A lathe's hydraulic tank holds 10 litres. Returning oil brings air and dirt, which should settle before the pump draws the oil in again. This part divides the tank between return and pump.

Datum: the tank's inner left front corner, on the floor.

- Inside, the tank is 264 mm wide and 351 mm from front to rear, of welded steel sheet.
- The pump, 110 mm in diameter, hangs at 93 mm across and 98 mm back. Its inlet is 26 mm above the floor.
- The return pipe, 14 mm in diameter, ends 38 mm above the floor at 103 mm across and 238 mm back.
- The chuck cylinder's leak oil falls in through the lid at 223 mm across and 48 mm back.
- An 11 mm pressure hose crosses between pump and return pipe, about 116 mm across, as low as 45 mm above the floor. It comes down into the tank together with lid and pump.
- The flow is up to 12 L/min.
- The drain is in the rear wall and must empty both sides.
- 120 tanks a year.

Ten litres stand 10,000,000 / (264 × 351) = 108 mm deep. The baffle is a weir 75 mm high, so 33 mm of oil passes over it. At 12 L/min the oil crosses at about 200,000 / (264 × 33) = 23 mm/s, which should let dirt settle and air rise.

The cylinder's leak oil misses the weir if it falls straight in: its port in the lid lies on the pump's side, 140 mm in front of the plate. The lid's designer is therefore asked for a pipe, 26.9 × 2.3 mm, welded under this port. It leads the oil over the plate and lets it out 238 mm back. Its bore of 22.3 mm takes the end of the G1/2 hose fitting, which comes 1 mm through the lid. It stays at least 120 mm above the floor, clear of the oil, so that the cylinder drains freely; the plate, 75 mm high, passes under it. The pipe belongs to the lid and isn't in the model below.

It is a flat plate, laser-cut from 2 mm DC01 and welded to the tank's floor. It is 262 mm wide and stands 188 mm back, between pump and return pipe with over 30 mm free to each. At the full 264 mm it would have no play between the tank's folded walls and could jam, so it stops 1 mm short at each side.

Both lower corners are cut off by 15 mm. Without these openings the pump's side could not empty to the drain. They also keep the plate clear of the tank's corner seams.

The hose is lowered in with the lid, so its passage has to be open at the top. It is a round-bottomed notch, 45 mm wide and 37.5 mm deep, centred 117 mm across. Its bottom lies 37.5 mm above the floor, 7.5 mm under the hose's lowest point.

The model, in FreeCAD:

```python
"""Oil tank baffle, in the machine's coordinates: the brief's datum lies at (1197, 1102, 290)."""

import FreeCAD as App
import Part
from FreeCAD import Vector

T = 2  # sheet
OIL_TANK = (1195, 1463, 1100, 1455)
OIL_TANK_Z = (290, 450)
OIL_BAFFLE = (1290, 75, 15)  # its place in y, its height and its corners' notches
BAFFLE_PLAY = 1  # at each side, to drop in between the tank's folded walls
NG6_PORTS = {"P": (1.25, -10.4), "A": (-7.55, 0), "T": (1.25, 10.4), "B": (9.95, 0)}
VALVE_X = 1320
PRESSURE_Y = 1322
PRESSURE_AT = (VALVE_X + NG6_PORTS["P"][0], PRESSURE_Y)

(x0, x1, _, _), (y, height, notch), floor = OIL_TANK, OIL_BAFFLE, OIL_TANK_Z[0]
left, right = x0 + T + BAFFLE_PLAY, x1 - T - BAFFLE_PLAY
top = floor + height

# for the pump's hose
slot_x = PRESSURE_AT[0] - 7
slot_r = 3 * notch / 2
slot_z = top - height / 2 + slot_r  # centre of the slot's round end

# a weir between the return and the pump; both sides drain through its corners
outline = Part.makePolygon([
    Vector(slot_x - slot_r, y, slot_z),
    Vector(slot_x - slot_r, y, top),
    Vector(left, y, top),
    Vector(left, y, floor + notch),
    Vector(left + notch, y, floor),
    Vector(right - notch, y, floor),
    Vector(right, y, floor + notch),
    Vector(right, y, top),
    Vector(slot_x + slot_r, y, top),
    Vector(slot_x + slot_r, y, slot_z),
])
slot_end = Part.Arc(
    Vector(slot_x + slot_r, y, slot_z),
    Vector(slot_x, y, slot_z - slot_r),
    Vector(slot_x - slot_r, y, slot_z),
).toShape()
baffle = Part.Face(Part.Wire(outline.Edges + [slot_end])).extrude(Vector(0, T, 0))

result = baffle
Part.show(result)
```
